Children launch and catch a spinning 29 g toy by a thin handle on top. Design the handle. It plugs into a swivel that is already fixed; all depths are from the top of the swivel's collar.
- Socket: 3.6 mm at the mouth, narrowing to 3.2 at 6 mm deep, then a 2.6 mm bore to 11.4, which opens to 3.4 mm and ends at 11.9.
- A circuit board lies 15.3 mm down, with a 4.2 mm hole on the axis.
- Height above the collar: at most 65 mm, and enough for two fingers well clear of the toy.
- It must hold when the toy is swung about (1.5 N), and come out by hand below 10 N for replacement.
- Side load at the tip: 1 N. No sharp end.
- Quantity: 300,000 a year.

The handle has to be slim, tough and springy at its lower end, so it is injection moulded in nylon 6, lying in the mould's parting plane.

It stands 50.5 mm above the collar and tapers from 3.5 to 2.8 mm, because bending is greatest at the collar. There, 1 N at the tip gives 50.5 / 4.2 = 12 MPa. The top 6.5 mm thickens to 3.4 mm as a grip, with a rounded end.

In the socket a tapered length of 6 mm takes the side load. Below it the stick is 2.5 mm thick and split by a 0.95 mm slot, 5.8 mm deep. Two barbs spring out beyond the bore's lower edge. Each prong bends 0.3 mm to pass, a strain of about 1.5 %. The barbs slope 27 degrees going in and 55 coming out, for an estimated pull of 4 to 7 N, to be tested. The end stops 2.5 mm above the board.

The part in build123d (millimetres):

```python
"""Stick. Its origin is level with the top of the collar."""

from build123d import *

LOW = (Align.CENTER, Align.CENTER, Align.MIN)
BOSS_Z = 59.5
BOSS_TOP = 68
STICK_TOP, STICK_D, STICK_NECK_D = 120, 3.5, 2.8
COLLAR_H = 1.1
GRIP_D = 3.4
GRIP_L = 6.5
SWIVEL_FLOAT = 0.4
CLIP_T = 0.7
CLIP_LAND = 1.2
SPIGOT_D = 3.1
SPIGOT_L = 6
PRONG_D, PRONG_SLOT, PRONG_L = 2.5, 0.95, 5.8  # its split end, which clicks in and pulls out at 4 to 7 N
BARB, BARB_W, BARB_L, BARB_GAP = 0.35, 1, 1.2, 0.15
RECESS_L = 0.5
STICK_Z = BOSS_TOP + SWIVEL_FLOAT + COLLAR_H  # height of the collar's top above the soles of the toy's feet
SWIVEL_L = STICK_Z - BOSS_Z + CLIP_T + CLIP_LAND


def rounded_outline(corners):
    """A face through corners (x, y, radius)."""
    with BuildSketch(mode=Mode.PRIVATE) as outline:
        Polygon(*[corner[:2] for corner in corners], align=None)
        for x, y, radius in corners:
            if radius:
                fillet(outline.vertices().sort_by_distance((x, y, 0))[0], radius)
    return outline.face()


top, catch = STICK_TOP - STICK_Z, RECESS_L - SWIVEL_L - BARB_GAP
r, end = PRONG_D / 2, catch - BARB_L
with BuildPart() as stick:
    with BuildSketch(Plane.XZ):
        add(rounded_outline([(0, end, 0), (r - 0.1, end, 0), (r, end + 0.2, 0), (r, -SPIGOT_L, 0), (SPIGOT_D / 2, -SPIGOT_L, 0), (STICK_D / 2, 0, 0),
                             (STICK_NECK_D / 2, top - GRIP_L, 0), (GRIP_D / 2 + 0.1, top - GRIP_L, 0.2), (GRIP_D / 2 + 0.1, top - GRIP_L + 0.9, 0),
                             (GRIP_D / 2, top - GRIP_L + 1.1, 0), (GRIP_D / 2, top, 1.3), (0, top, 0)]))
    revolve()
    with BuildPart():
        with BuildSketch(Plane.XZ):
            Polygon((0, end), (r - 0.1, end), (r + BARB, catch - 0.3), (r + BARB, catch - 0.25), (r, catch), (0, catch), align=None)
        revolve()
        with Locations((0, 0, end)):
            Box(2 * PRONG_D, BARB_W, BARB_L, align=LOW, mode=Mode.INTERSECT)
    with BuildSketch(Plane.XZ):
        with Locations((0, end)):
            SlotOverall(2 * PRONG_L, PRONG_SLOT, rotation=90)
    extrude(amount=STICK_D, both=True, mode=Mode.SUBTRACT)

result = stick.part
```
